- Soft shoe for the end of a quadcopter's arm; takes the first knock on gates and landings.
- Datum: motor axis, x outward along the arm, z = 0 at the arm's underside.
- The arm's end is 4 mm thick, chamfered 0.5 mm on both faces. Its outline has corners at (19, 0), (7.5, ±12), (0.5, ±8.9), (-8.8, ±13.8) and (-16, ±6), rounded 1.5, 1, 14, 1 and 8 mm in that order; the rounding leaves the waist 10.45 mm a side.
- The motor sits on top, with four M3 screws from below on a 16 to 19 mm circle, at 45° to the arm, and a shaft end that needs 7 mm.
- It must stay on before the motor is fitted, without glue or tools.
- The ground is at z = -3.65 when the frame stands.
- The customer's printers can't run soft plastics; a moulding press is there.
- Outdoors; 1,200 a year.

TPU stretches and takes knocks, and with no printer for it I mould the guard. A straight outer wall, up to 6.1 mm high, would drag in the mould, so it widens downward by 1°, which adds 0.1 mm a side at the skid. The pocket can stay straight, as its lip has to be stretched off the core anyway.

It holds by its own stretch. The pocket is 0.15 mm a side smaller than the arm's end, and the skirt runs back past the waist at x = 0.5, so an outward pull draws its narrow part against the wider part of the arm ahead. A lip juts 0.35 mm inward from the pocket's wall, under the lower chamfer.

The outer wall is about 3 mm at the tip, where gates hit, and thins along the flanks to 1.4 mm at the skirt's rear end. Under the tip the skirt deepens into a skid 1.3 mm below the arm. That is still 2.35 mm off the ground, so the frame stands on its own feet.

A 0.8 mm sheet covers the top, with the motor's slots and shaft hole through it. The motor's screws then clamp the guard for good. The price is a soft layer under the motor, so those screws need checking after the first runs.

The part in build123d (millimetres):

```python
"""Arm guard. About the motor's axis, z = 0 at the arm's underside. The skirt stretches over the pad and pinches its waist."""

from build123d import *

ARM_T = 4
ARM_CHAMFER = 0.5
M3_CLEAR = 3.2
ARM_HALF = 6
PAD_NECK, PAD_SHOULDER, PAD_WAIST, PAD_CORNER, PAD_TIP = -16, (-8.8, 13.8), (0.5, 8.9), (7.5, 12), 19
MOTOR_CIRCLES, SHAFT_RELIEF = (16, 19), 7  # standard 16 x 16 and 16 x 19 M3 motor bases
STRETCH = 0.15  # a side, of the skirt over the arm's end
GUARD_TOP, GUARD_SKIRT_FROM, SKIRT_END_LEAN = 0.8, -6.5, 0.8
LIP_LAND = 0.3  # a lip hooks under the arm's chamfer
GUARD_TOE, TOE_DROP = (11, 15), 1.3  # the skirt sinks from, to, into a skid at the tip
GUARD = [(23, 0, 3), (8, 14, 2), (0.3, 10.5, 13), (GUARD_SKIRT_FROM, 14, 0), (-13.5, 6.5, 4), (-9, 0, 4)]  # at the top
DRAFT = 0.0175  # slope of the outer wall, 1 degree; it widens downward, to leave the mould


def mirrored(half):
    """A whole outline from its left half."""
    return half + [(x, -y, r) for x, y, r in reversed(half) if y]


def profile(corners):
    """A closed outline through corners (x, y, radius)."""
    with BuildSketch(mode=Mode.PRIVATE) as sketch:
        points = [(x, y) for x, y, _ in corners]
        clockwise = sum(a[0] * b[1] - b[0] * a[1] for a, b in zip(points, points[1:] + points[:1])) < 0
        Polygon(*(points[::-1] if clockwise else points), align=None)
        for x, y, radius in corners:
            if radius:
                fillet(sketch.vertices().sort_by_distance((x, y, 0))[0], radius)
    return sketch.sketch


def rim(part, end):
    """The outer edges of a plate's lower (0) or upper (-1) face."""
    return part.faces().sort_by(Axis.Z)[end].outer_wire().edges()


PAD = [(PAD_TIP, 0, 1.5), (*PAD_CORNER, 1), (*PAD_WAIST, 14), (*PAD_SHOULDER, 1), (PAD_NECK, ARM_HALF, 8)]


def motor_holes():
    """Shaft relief and four screw slots, about the motor's axis."""
    inner, outer = MOTOR_CIRCLES
    with BuildSketch(mode=Mode.PRIVATE) as sketch:
        Circle(SHAFT_RELIEF / 2)
        with PolarLocations((inner + outer) / 4, 4, start_angle=45):
            SlotCenterToCenter((outer - inner) / 2, M3_CLEAR)
    return sketch.sketch


def under_guard(reach):
    """All that lies below a guard's top sheet, skirt and skid, out to reach."""
    toe_from, toe_to = GUARD_TOE
    with BuildPart(mode=Mode.PRIVATE) as room:
        with BuildSketch(Plane.XZ):
            Polygon((-reach, -reach), (reach, -reach), (reach, -TOE_DROP), (toe_to, -TOE_DROP), (toe_from, -LIP_LAND),
                    (GUARD_SKIRT_FROM + SKIRT_END_LEAN, -LIP_LAND), (GUARD_SKIRT_FROM, ARM_T), (-reach, ARM_T), align=None)
        extrude(amount=reach, both=True)
    return room.part


def guard_pocket():
    with BuildSketch(mode=Mode.PRIVATE) as sketch:
        offset(profile(mirrored(PAD + [(2 * PAD_NECK, ARM_HALF, 0)])), -STRETCH, kind=Kind.INTERSECTION)
    return sketch.sketch


with BuildPart() as guard:
    with BuildSketch(Plane.XY.offset(-TOE_DROP)):
        offset(profile(mirrored(GUARD)), DRAFT * (TOE_DROP + ARM_T + GUARD_TOP), kind=Kind.INTERSECTION)
    with BuildSketch(Plane.XY.offset(ARM_T + GUARD_TOP)):
        add(profile(mirrored(GUARD)))
    loft(ruled=True)
    with BuildPart(mode=Mode.SUBTRACT) as pocket:
        extrude(guard_pocket(), ARM_T)
        chamfer(rim(pocket, 0), ARM_CHAMFER - STRETCH)
        extrude(pocket.faces().sort_by(Axis.Z)[0], TOE_DROP)
    add(under_guard(2 * PAD_TIP), mode=Mode.SUBTRACT)
    extrude(motor_holes(), ARM_T + GUARD_TOP, mode=Mode.SUBTRACT)

result = guard.part
```
